This is the floor of a quadcopter drone's body; everything else stands on it or hangs from it. Positions are in mm from the rotors' common centre, x right and y forward. We need 5,000 a year.

- Four arms lie on top, each held by M3 bolts from below at (±10, ±35.5) and (±20.5, ±26).
- Body posts take M3 screws from below at (±15, 68.5) and (±9.5, -86.5).
- Four M3 screws stand upward on a 30.5 square about the centre, and must stay put when the circuit boards come off.
- A radio unit takes four M3 screws from below, on a 30.5 square about (0, -61).
- Two upright camera plates, 2 thick, at x = ±10.5 have tabs from y = 70 to 78.5. They must sit without play or screws.
- A load eye under the plate takes M3 screws at (0, -12) and (0, -30), with up to 55 N.
- Each rotor lifts 24 N at (±111.5, ±96.5).

Bending between the front and rear arms decides this plate. With all the mass at the centre, two rotors give 48 N x 96.5 mm = 4,630 N mm. The waist is 32.8 mm wide and 2.5 mm thick, so it bears at most 135 MPa, half the yield of 6061-T6. At 2 mm it would bear 210 MPa. The waist therefore has no windows; they lie in the nose and tail, where the moment is small.

The outline and holes are routed from sheet. Four 4.2 mm holes take knurled press nuts, which hold the board screws upright. The eye's two holes are tapped in the plate itself, as 55 N is little for two M3 threads.

The camera plates' slots are 8.44 mm long for 8.5 mm tabs, so the tabs press in at their ends. Round reliefs at the slot ends let a cutter make them and let the tabs' corners in.

CAD program (CadQuery, mm):

```python
"""Bottom plate."""

import cadquery as cq

ROTORS = [("front left", -1, 1, -15), ("front right", 1, 1, -55), ("rear right", 1, -1, 42), ("rear left", -1, -1, 12)]  # name, side, end, blade angle
CORNERS = [(side, end) for _, side, end, _ in ROTORS]
PLATE_T = 2.5
CHEEK_T = 2
M3_CLEAR = 3.2
NOSE_POST, MID_POST, TAIL_POST = (15, 68.5), (10, 35.5), (9.5, -86.5)
ARM_BOLT = (20.5, 26)
LONG_POSTS = [(side * x, y) for x, y in (NOSE_POST, TAIL_POST) for side in (-1, 1)]
SHORT_POSTS = [(side * MID_POST[0], end * MID_POST[1]) for side, end in CORNERS]
ARM_BOLTS = [(side * ARM_BOLT[0], end * ARM_BOLT[1]) for side, end in CORNERS]
STACK_PITCH = 30.5                           # the standard M3 pattern of flight electronics
STACK_HOLES = [(side * STACK_PITCH / 2, end * STACK_PITCH / 2) for side, end in CORNERS]
VTX_Y = -61
VTX_HOLES = [(x, VTX_Y + y) for x, y in STACK_HOLES]
EYE_Y = -21
EYE_PITCH = 18
EYE_HOLES = [(0, EYE_Y + way * EYE_PITCH / 2) for way in (-1, 1)]
NUT_HOLE = 4.2
WINDOW_R = 0.8                               # for a 1.59 mm cutter
ROOT_EDGE = [(25.5, 29, 2), (23, 22, 3), (19.7, 18, 3), (19.7, 12, 3), (16.4, 8, 3)]
BOTTOM_EDGE = [(0, 82, 6), (7, 82.5, 3), (11.5, 85, 1.5), (18.6, 77, 8), (20.6, 68, 3), (16, 60, 4), (16, 46, 4), (24, 38, 3), *ROOT_EDGE,
               *[(x, -y, r) for x, y, r in reversed(ROOT_EDGE)], (24, -36, 3), (19.8, -41, 3), (19.2, -50, 3), (13.3, -55, 3), (13.3, -67, 3),
               (19.2, -72, 3), (19.2, -80, 2.5), (14.8, -83, 2), (15.4, -88.5, 3), (12, -92.5, 3), (6, -92.5, 2), (4, -88, 2)]
FLOOR_WINDOWS = [[(1.4, 69.5), (7.4, 69), (6.6, 78), (1.4, 77)], [(1.4, 55), (9, 59), (1.4, 65.5)], [(2, 50.5), (10.5, 46), (10.5, 55)]]
TAIL_VENT = [(0, -45, 2), (8, -50, 2), (8, -58, 2)]   # the waist is left whole, as it carries the bending between the pairs of arms
CAMERA_W = 19
CHEEK_X = CAMERA_W / 2
CHEEK_MID = CHEEK_X + CHEEK_T / 2
FOOT_TAB, TAB_PRESS = (70, 78.5), 0.06                  # its ends are pressed into the bottom plate
RELIEF_D = 1.7
TAB_PLAY = 0.1


def outline(corners, radius=0):
    """A closed outline through corners (x, y) or (x, y, radius)."""
    points, radii = [c[:2] for c in corners], [c[2] if len(c) > 2 else radius for c in corners]
    sketch = cq.Sketch().polygon(points + points[:1])
    for point, r in zip(points, radii):
        if r:
            sketch = sketch.vertices(cq.selectors.NearestToPointSelector((*point, 0))).fillet(r).reset()
    return sketch


def both_sides(half):
    return [*half, *[(-c[0], *c[1:]) for c in reversed(half) if c[0]]]


def flipped(corners, side):
    return [(side * c[0], *c[1:]) for c in corners]


slot = (CHEEK_T + TAB_PLAY, FOOT_TAB[1] - FOOT_TAB[0] - TAB_PRESS)
slot_centres = [(side * CHEEK_MID, sum(FOOT_TAB) / 2) for side in (-1, 1)]
reliefs = [(x, y + way * (slot[1] - RELIEF_D) / 2) for x, y in slot_centres for way in (-1, 1)]
windows = [outline(flipped(window, side), WINDOW_R) for window in FLOOR_WINDOWS for side in (-1, 1)]
openings = cq.Workplane("XY").placeSketch(*windows, outline(both_sides(TAIL_VENT))).extrude(PLATE_T)

plate = (
    cq.Workplane("XY")
    .placeSketch(outline(both_sides(BOTTOM_EDGE)))
    .extrude(PLATE_T)
    .cut(openings)
    .pushPoints(slot_centres).rect(*slot).cutThruAll()
    .pushPoints(reliefs).slot2D(slot[0] + RELIEF_D, RELIEF_D).cutThruAll()
    .pushPoints(LONG_POSTS + SHORT_POSTS + ARM_BOLTS + VTX_HOLES).circle(M3_CLEAR / 2).cutThruAll()
    .pushPoints(STACK_HOLES).circle(NUT_HOLE / 2).cutThruAll()
    .pushPoints(EYE_HOLES).circle(1.5).cutThruAll()
)

result = plate
```
